- Fixed housing of a pneumatic slide table. 3,000 a year.
- Datum: front face x = 0, centre plane y = 0, machine face z = 0, z downwards.
- Two 20 mm pistons at y ±15.5, z 14.5; 0.7 MPa, proof 1.05. Their seals run from x 34 to 57.
- The 22 mm seats of the rod covers reach back to x 24, those of the head caps forward to x 74.5; 22 x 1 circlips hold both.
- Guide below: 18 mm tongue, top at z 28; M6 screws at x 7 and 47, 3 mm dowel at x 35. The moving table's top is at z 30.
- Machine: screws at x 21.5 and 66.5, M6 from above or M5 from below; 5 mm pins at x 21.5 and 56.5, y -29.2.
- R 1/8 fittings in Rc 1/8 ports on the -y side, x 27.5 and 72.
- Same side: adjuster foot, 13.5 wide at x 9.3, two M5 at z 7.5 and 21.5.
- 4 mm round switches on the +y side.

At 3,000 a year a die pays, so I saw the body from a 6063 extrusion. The section brings the undercut switch grooves, the guide's seat and two troughs that leave a 14 mm rib for the screws. A die can't hold the fit of the guide's seat, so the seat and the machine face are extruded with stock and milled. The bores are machined, honed and hard anodised.

Crowns of 12.5 mm radius leave 2.5 mm over each bore. Over the 22 mm seats the wall under pressure is down to 1.5 mm: 1.05 × 11 / 1.5 = 7.7 MPa.

One 3.5 mm drilling through each port feeds both bores without a plug. The front one opens into a 21 mm chamber with a 30 degree lead-in, which keeps piston seals off its edge.

The M6 threads are 12 mm deep, but their 5.1 mm drilling goes right through and passes an M5 screw from below. The guide's seat has 0.03 mm of play, so it sets the guide's direction. Two M5 threads in the rear face allow end mounting.

CAD program (CadQuery, mm):

```python
"""Body. Here z runs upwards and the machine face is at z = 50, so the brief's z is 50 less the z used here."""

import math
import cadquery as cq

BORE = 20
HEIGHT = 50
SIDES = (-1, 1)
PITCH = {3: 0.5, 4: 0.7, 5: 0.8, 6: 1}
CLEAR = {3: 3.4, 4: 4.5, 5: 5.5, 6: 6.6}
TAP_DRILL = {3: 2.5, 4: 3.3, 5: 4.2, 6: 5.1}
PAST_THREAD = 2  # pitches of drilled hole under a blind thread
POINT = 140  # drill point
LEAD_IN = 0.3
PIN_HOLE = 5
PIN_SLOT = 6
PIN_LEAD = 0.2
PIN_DEPTH = 5
BODY_L = 81.5
PORT_SIDE, SWITCH_SIDE = -37, 33.5
BODY_UNDER = 20.5
BORE_Y, BORE_Z = 15.5, 35.5
RIB_W, TROUGH_W, CROWN_R, TROUGH_R = 14, 18.2, 12.5, 1.5
SWITCH_D, SWITCH_MOUTH, SWITCH_Y, SWITCH_PITCH = 4.3, 3, 30.7, 6
MOUNT_X = (21.5, 66.5)
MOUNT_DEPTH = 12
BOLT_GRIP, BOLT_ROOM = 22, 9.5  # for M5 screws from the table side
PIN_X, PIN_Y = (21.5, 56.5), -29.2
GUIDE_SCREW_X = (7, 47)
GUIDE_SINK_D, GUIDE_SINK = 11, 7
GUIDE_SEAT_PLAY, GUIDE_DOWEL_X = 0.03, 35  # the seat aligns the guide and a dowel places it lengthwise
END_HOLES, END_THREAD = [(side * 28.5, 25.5) for side in SIDES], 8  # M5 in the rear face, for end mounting or the optional rear adjuster
SEAT_X, SEAT_W, SEAT_DEPTH = 9.3, 13.5, 1.2  # takes the optional stroke adjuster
SEAT_PITCH, SEAT_THREAD = 14, 7  # depth
PORT_X, PORT_Z = (27.5, 72), 35
PORT_D = 9.73
PORT_DRILL = 8.7
PORT_THREAD, PORT_DEPTH = 7.2, 8.7
CROSS_D, CROSS_END = 3.5, 7  # joins the two bores
CLOSURE_D = 22
COVER_SEAT, CAP_SEAT = 24, 7  # depths of the counterbores
CHAMBER_D, CHAMBER_END = 21, 30  # the front air passage opens here, clear of a piston seal on its way in
BORE_LEAD, LEAD_ANGLE = 0.4, 30  # guides piston seals and O-rings in
LEAD_SLOPE = math.tan(math.radians(LEAD_ANGLE))
CLIP_GROOVE, CLIP_SLOT = 23, 1.1  # DIN 472, 22 x 1
CLIP_FRONT, CLIP_REAR = 2.5, 1.5  # bore left outside the grooves, the rear one
DOWEL_IN = 6
DOWEL_PRESS = 2.98
DOWEL_DRILL = 2.8
GUIDE_TOP = 22
TONGUE_W = 18


def face_at(origin, outward):
    """The place of a feature on a face, its z pointing out of the metal."""
    return cq.Location(cq.Plane(origin, normal=outward))


def turned(*outline):
    """A solid of revolution about z, from its (radius, z) corners."""
    return cq.Workplane("XZ").polyline(outline).close().revolve(360, (0, 0), (0, 1))


def hole(*steps, lead_in=LEAD_IN, pointed=False):
    """The room of a hole down from z = 0, in (diameter, depth) steps, with a chamfered mouth."""
    r = steps[0][0] / 2
    outline, top = [(0, 0)] + [(r + lead_in, 0)] * bool(lead_in), lead_in
    for d, depth in steps:
        outline += [(d / 2, -top), (d / 2, -depth)]
        top = depth
    tip = steps[-1][0] / 2 / math.tan(math.radians(POINT / 2))
    return turned(*outline, (0, -top - tip * pointed))


def drilled_depth(size, depth):
    return depth + PAST_THREAD * PITCH[size]


def blind_thread(size, depth):
    return hole((size, depth), (TAP_DRILL[size], drilled_depth(size, depth)), pointed=True)


def pin_hole():
    return hole((PIN_HOLE, PIN_DEPTH), lead_in=PIN_LEAD)


def pin_slot():
    """The room of a locating slot along x, down from z = 0, with a chamfered mouth."""
    down = cq.Plane((0, 0, 0), (1, 0, 0), (0, 0, -1))
    slot = cq.Workplane(down).slot2D(PIN_SLOT, PIN_HOLE).extrude(PIN_DEPTH)
    mouth = (
        cq.Workplane(down)
        .slot2D(PIN_SLOT + 2 * PIN_LEAD, PIN_HOLE + 2 * PIN_LEAD)
        .extrude(PIN_LEAD, taper=45)
    )
    return slot.union(mouth)


def dowel_seat():
    return hole((DOWEL_PRESS, DOWEL_IN), (DOWEL_DRILL, DOWEL_IN + 1), pointed=True)


def placed(room, places):
    """Copies of a room, one at each place."""
    return cq.Compound.makeCompound([room.val().moved(place) for place in places])


def body_section(stock=0):
    """The section without its bores, at its milled size when stock is 0; the raw extrusion has stock on the mounting face and in the guide's seat."""
    trough = (
        cq.Workplane("YZ", origin=(0, RIB_W / 2, BORE_Z + CROWN_R / 2))
        .rect(TROUGH_W, CROWN_R, centered=False)
        .extrude(BODY_L)
        .cut(cq.Workplane("YZ", origin=(0, BORE_Y, BORE_Z)).circle(CROWN_R).extrude(BODY_L))
        .edges("|X and (not >Z)")
        .fillet(TROUGH_R)
    )
    wall = (TONGUE_W + GUIDE_SEAT_PLAY) / 2 - stock
    seat = [(wall + LEAD_IN, BODY_UNDER), (wall, BODY_UNDER + LEAD_IN), (wall, GUIDE_TOP - stock)]
    seat += [(-y, z) for y, z in seat[::-1]]
    switches = (
        cq.Workplane("YZ", origin=(0, SWITCH_Y, BORE_Z))
        .rarray(1, SWITCH_PITCH, 1, 2)
        .circle(SWITCH_D / 2)
        .extrude(BODY_L)
    )
    switch_mouths = (
        cq.Workplane("YZ", origin=(0, SWITCH_Y + SWITCH_D / 2, BORE_Z))
        .rarray(1, SWITCH_PITCH, 1, 2)
        .rect(SWITCH_D, SWITCH_MOUTH)
        .extrude(BODY_L)
    )
    return (
        cq.Workplane("YZ", origin=(0, PORT_SIDE, BODY_UNDER))
        .rect(SWITCH_SIDE - PORT_SIDE, HEIGHT + stock - BODY_UNDER, centered=False)
        .extrude(BODY_L)
        .cut(trough)
        .cut(trough.mirror("XZ"))
        .cut(cq.Workplane("YZ").polyline(seat).close().extrude(BODY_L))
        .cut(switches)
        .cut(switch_mouths)
    )


def bore_room():
    """One cylinder bore along z, with the front air chamber and counterbores for rod cover and head cap, each with its circlip groove."""
    r, chamber, seat, groove = BORE / 2, CHAMBER_D / 2, CLOSURE_D / 2, CLIP_GROOVE / 2
    lead = BORE_LEAD / LEAD_SLOPE

    def mouth(clip, depth):
        return [(0, 0), (seat + BORE_LEAD, 0), (seat, lead), (seat, clip), (groove, clip), (groove, clip + CLIP_SLOT), (seat, clip + CLIP_SLOT), (seat, depth)]

    rear = [(radius, BODY_L - z) for radius, z in mouth(CLIP_REAR, CAP_SEAT) + [(r, CAP_SEAT)]]
    return turned(*mouth(CLIP_FRONT, COVER_SEAT), (chamber, COVER_SEAT), (chamber, CHAMBER_END), (r, CHAMBER_END + (chamber - r) / LEAD_SLOPE), *rear[::-1])


top = lambda x, y=0: cq.Location((x, y, HEIGHT))
under = lambda x: face_at((x, 0, GUIDE_TOP), (0, 0, -1))
side = lambda x, z, depth=0: face_at((x, PORT_SIDE + depth, z), (0, -1, 0))

body = body_section().cut(placed(bore_room(), [face_at((0, s * BORE_Y, BORE_Z), (1, 0, 0)) for s in SIDES]))

# Mounting face
body = (
    body.cut(placed(hole((6, MOUNT_DEPTH), (TAP_DRILL[6], HEIGHT)), map(top, MOUNT_X)))
    .cut(placed(hole((GUIDE_SINK_D, GUIDE_SINK), (CLEAR[6], HEIGHT)), map(top, GUIDE_SCREW_X)))
    .cut(placed(pin_hole(), [top(PIN_X[0], PIN_Y)]))
    .cut(placed(pin_slot(), [top(PIN_X[1], PIN_Y)]))
)

# Seat of the guide
body = (
    body.cut(placed(hole((BOLT_ROOM, HEIGHT - BOLT_GRIP - GUIDE_TOP)), map(under, MOUNT_X)))
    .cut(placed(dowel_seat(), [under(GUIDE_DOWEL_X)]))
)

# Rear face
body = body.cut(placed(blind_thread(5, END_THREAD), [face_at((BODY_L, *at), (1, 0, 0)) for at in END_HOLES]))

# Port side
ports = [side(x, PORT_Z) for x in PORT_X]
body = (
    body.cut(cq.Workplane("XY", origin=(SEAT_X, PORT_SIDE, BORE_Z)).box(SEAT_W, 2 * SEAT_DEPTH, HEIGHT))
    .cut(placed(blind_thread(5, SEAT_THREAD), [side(SEAT_X, BORE_Z + s * SEAT_PITCH / 2, SEAT_DEPTH) for s in SIDES]))
    .cut(placed(hole((PORT_D, PORT_THREAD), (PORT_DRILL, PORT_DEPTH), pointed=True), ports))
    .cut(placed(hole((CROSS_D, CROSS_END - PORT_SIDE), lead_in=0), ports))
)

result = body
```
